Two hip hinges of a leg exoskeleton have to be held in line by one member that passes behind the pelvis. Take the point midway between the hinges as datum: each hinge housing is centred 210 mm to the side, is 30 mm long from front to back, and clamps a round member in a 16.1 mm bore that runs front to back, 34 mm above the hinge axis. An M5 screw crosses each bore at its middle. Inside lies a pelvic shell, 194 mm to each side and 124 mm to the rear, with corners of 88.5 mm radius; it must not be touched. Each housing carries a leg brace of about 2 kg, taken as 42 N in the swing. It is worn next to clothing and wiped clean. Make 20 a year.

One bent U does the job without joints: 304 tube, 16 × 1.5 mm, which slides into the 16.1 mm bores and needs no coating against sweat and cleaning.

The rear run lies 134 mm behind the datum, so its front clears the shell by 2 mm. A 100 mm bend radius follows the shell's corner and leaves straight ends 49 mm long. The housings clamp on straight tube, with 19 mm left before the bend. The ends stop flush with the housings' fronts.

A brace's 42 N acts 134 mm ahead of the rear run and twists it by 5.6 N m: 5,600 / 454 = 12 MPa. It bends the tube more: with the other housing held, by at most 42 × 420 = 17,600 N mm, and 17,600 / 227 = 78 MPa. 304 yields at about 200 MPa, so the wall could be thinner for strength, but the tube also keeps the two hinges in line. A 5.5 mm hole is drilled through each end in a jig, so both M5 screws cross in one line and the tube cannot turn or slip.

CAD program (OpenSCAD, mm):

```openscad
// Back tube. The origin lies 34 mm above the point midway between the hinges; y points forward and z up.

$fn = 192;
eps = 0.01;

CLEAR_M5 = 5.5;  // clearance hole, ISO 273 medium
VEST_T = 4;
VEST_X = 192;
VEST_OUT = VEST_X + VEST_T / 2;
BAR_T = 5;
FORK_W = 22;
HIP_X = VEST_OUT + BAR_T + FORK_W / 2;
HOUSING_W = 30;
BACK_D = 16;
BACK_WALL = 1.5;
BACK_Y = -134;
BACK_BEND = 100;

// A round bar along the U-shaped path, with both ends lengthened by extra.
module bent_rod(d, extra = 0) {
    bend_x = HIP_X - BACK_BEND;
    bend_y = BACK_Y + BACK_BEND;

    for (side = [0, 1])
        mirror([side, 0, 0]) {
            translate([HIP_X, bend_y, 0])
                rotate([-90, 0, 0])
                    cylinder(d = d, h = HOUSING_W / 2 - bend_y + extra);
            translate([bend_x, bend_y, 0])
                rotate([0, 0, -90])
                    rotate_extrude(angle = 90)
                        translate([BACK_BEND, 0])
                            circle(d = d);
        }

    translate([0, BACK_Y, 0])
        rotate([0, 90, 0])
            cylinder(d = d, h = 2 * bend_x, center = true);
}

// A hole along x that reaches as far to both sides of its middle.
module cross_hole(d, length) {
    rotate([0, 90, 0])
        cylinder(d = d, h = length, center = true);
}

difference() {
    bent_rod(BACK_D);
    bent_rod(BACK_D - 2 * BACK_WALL, eps);
    cross_hole(CLEAR_M5, 3 * HIP_X);
}
```
